In a pipe jacking rig, a height-adjustable saddle supports the pipe where it leaves the rig. A screw below carries the weight. Two posts, one at each end of the saddle, only guide it, and this is one of them.

Requirements, with heights measured from the top of the shelf on which the post stands:

- At each end the saddle carries two guide screws with 24 mm heads and 16 mm shoulders, 16 mm long, at 32 and 67 mm.
- From there the saddle moves 18 mm down and 35 mm up.
- The saddle's end passes 0.5 mm from the post. It is 40 mm wide along the bore, and its underside is at 20 mm before the saddle moves.
- The shelf offers about 100 mm along the bore.
- The pipe drags the saddle along the bore with up to 0.7 kN, shared by both posts.
- Grit and water must not jam it.
- Ten a year.

Both guide screws can share one slot, which keeps the saddle upright as well as in line. The slot is 16.4 mm wide for the 16 mm shoulders, and its end centres stand at 14 and 102 mm, the lowest and highest places the screws reach. It therefore also ends the travel.

The post is 15 mm thick. With 0.5 mm of play on the saddle's side, the 16 mm shoulder leaves another 0.5 mm under the screw's head, so grit does not clamp it. The post is 60 mm wide and 122 mm tall, with 21.8 mm of steel on each side of the slot and 10 mm chamfers on top.

Half the drag, 0.35 kN at 102 mm, gives 36 N m, which even one side of the slot alone would carry at 30 MPa. I laser-cut it from S355, slot included, weld it to the shelf along its two 15 mm edges only, and paint it. At the bottom of the travel the saddle and the lower screw's head come within 2 mm of the shelf, so a fillet along either face would stop them short. The 36 N m load the two welds, 60 mm apart, with only 0.6 kN each.

CAD program (build123d, mm):

```python
"""Saddle post, drawn flat with Y as its height; Y = 0 is the bore's axis, 180 mm above the top of the shelf."""

from build123d import *

SHELF_Z = -180
SADDLE_PINS = (-148, -113)
SADDLE_DROP = 18
SADDLE_LIFT = 35
POST_T = 15
POST_W = 60
POST_TOP = -58
POST_SLOT = 16.4

low, high = SADDLE_PINS[0] - SADDLE_DROP, SADDLE_PINS[1] + SADDLE_LIFT
with BuildPart() as post:
    with BuildSketch() as outline:
        with Locations((0, SHELF_Z)):
            Rectangle(POST_W, POST_TOP - SHELF_Z, align=(Align.CENTER, Align.MIN))
        chamfer(outline.vertices().group_by(Axis.Y)[-1], 10)
        SlotCenterPoint((0, (low + high) / 2), (0, high), POST_SLOT, mode=Mode.SUBTRACT)
    extrude(amount=POST_T)

result = post.part
```
